Datum: middle of the plate's lower edge.

- Carries two forks on a lift carriage.
- Fork hooks follow ISO 2328 class 2: height 407 +0/-1 mm, lips 16 mm thick with 20° flanks behind, and locking notches along the top.
- Forks stand up to 225 mm off centre, and must come off without dismantling the carriage.
- Each upper hook pulls forward with 13 kN.
- Two roller cheeks are welded behind, with their middles 164 mm off centre.
- The lift chain's lug is welded behind in the middle, 200 to 250 mm up.
- A sensor cover in front has four M6 screws at ±73 mm, 55 and 295 mm up. Its cables pass through from behind.
- A height reader sits behind on two M5 screws, 67.5 mm off centre, 255 and 335 mm up.
- End stops are welded on later.
- 150 a year.

The hooks fix the edges; the thickness is mine to choose. With a fork at 225 mm, the hook pulls 61 mm outside the cheek's middle: 13 kN x 0.061 m = 0.8 kN m. If only the upper half of a 30 mm plate works, with its lip thinned, that is about 28 MPa, so 30 mm of S355 will do even with all the load on one fork.

The blank is cut 710 x 406 mm, with nine notches at 75 mm pitch, a 70 x 110 mm window for the cables, and a slot in the lower edge, 125 wide and 28 deep. With the sensor cover unscrewed, a fork slid to that slot lifts off.

The lips are then milled from behind: 16 mm at the edge, running out to full thickness over 38 mm. End stops would block the cutter, so the plate stays open at both ends until the lips are done. The front face needs no machining.

The part in FreeCAD (millimetres):

```python
"""Carriage plate, drawn where it sits on its mast: the brief's datum is at x = 0, z = 905.
The rear face lies at y = -100, and the forks point to -y."""

import math
import FreeCAD as App
import Part
from FreeCAD import Vector

RIGHT = Vector(0, -1, 0)
PITCH = {5: 0.8}
TAP_DRILL = {5: 4.2}
POINT = 0.5 / math.tan(math.radians(59))  # length of a drill's point, in diameters

AUX_GAP = 85
CARRIAGE_W, CARRIAGE_H, CARRIAGE_T, CARRIAGE_Y, CARRIAGE_Z = 864, 406, 30, -100, 905  # ISO 2328 class 2, whose height is 407 +0 / -1
LIP_T, LIP_H, LIP_ANGLE, NOTCH_W, NOTCH_PITCH, REMOVAL_SLOT = 16, 13, 20, 16, 75, (125, 28)  # ISO 2328 class 2
LIP_RUN, LIP_L = (CARRIAGE_T - LIP_T) / math.tan(math.radians(LIP_ANGLE)), 710  # the ends, which stop the forks, are welded on after the lips are milled
LIP_Y = CARRIAGE_Y - CARRIAGE_T + LIP_T
CARRIAGE_TOP = CARRIAGE_Z + CARRIAGE_H
TAPE = (1.5, 8)
READ_HEAD = [Vector(AUX_GAP - TAPE[0] - 16, CARRIAGE_Y, 1200 + z) for z in (-40, 40)]  # 1 mm off the tape
VISOR_W = 110
VISOR_SCREWS = (960, 1200)


def block(x, z, radius=None):
    """A block as thick as the plate over the two spans; the radius rounds its corners."""
    box = Part.makeBox(x[1] - x[0], CARRIAGE_T, z[1] - z[0], Vector(x[0], CARRIAGE_Y - CARRIAGE_T, z[0]))
    if radius:
        box = box.makeFillet(radius, [e for e in box.Edges if e.BoundBox.YLength > 1])
    return box


def blind_threads(places, d, depth):
    """Cutters for tapped holes that run from the places to -y."""
    core, end = TAP_DRILL[d] / 2, depth + 3 * PITCH[d]
    cutters = []
    for place in places:
        cutters.append(Part.makeCylinder(d / 2, depth + 1, place - RIGHT, RIGHT))
        cutters.append(Part.makeCylinder(core, end, place, RIGHT))
        cutters.append(Part.makeCone(core, 0, 2 * core * POINT, place + RIGHT * end, RIGHT))
    return cutters


def side_holes(spots, d):
    return [Part.makeCylinder(d / 2, CARRIAGE_T + 2, Vector(x, CARRIAGE_Y + 1, z), RIGHT) for x, z in spots]


def carriage_blank():
    """The plate with its latch notches and the slot for taking a fork off."""
    plate = block((-LIP_L / 2, LIP_L / 2), (CARRIAGE_Z, CARRIAGE_TOP))
    cutters = [block((-35, 35), (960, 1070), 25)]
    for i in range(-4, 5):
        x = i * NOTCH_PITCH
        cutters.append(block((x - NOTCH_W / 2, x + NOTCH_W / 2), (CARRIAGE_TOP - LIP_H, CARRIAGE_TOP + LIP_H), 2))
    cutters.append(block((-REMOVAL_SLOT[0] / 2, REMOVAL_SLOT[0] / 2), (CARRIAGE_Z - REMOVAL_SLOT[1], CARRIAGE_Z + REMOVAL_SLOT[1]), 2))
    return plate.cut(cutters)


def make_carriage_plate():
    part = carriage_blank()
    for edge, root in ((CARRIAGE_TOP, CARRIAGE_TOP - LIP_RUN), (CARRIAGE_Z, CARRIAGE_Z + LIP_RUN)):  # the lips' flanks
        points = [Vector(-CARRIAGE_W, y, z) for y, z in ((LIP_Y, edge), (CARRIAGE_Y, root), (CARRIAGE_Y, edge))]
        flank = Part.Face(Part.makePolygon(points + points[:1]))
        part = part.cut(flank.extrude(Vector(2 * CARRIAGE_W, 0, 0)))
    part = part.cut(side_holes([(x, z) for x in (-VISOR_W / 2 - 18, VISOR_W / 2 + 18) for z in VISOR_SCREWS], 6))
    part = part.cut(blind_threads(READ_HEAD, 5, 10))
    return part.removeSplitter()


result = make_carriage_plate()
Part.show(result)
```
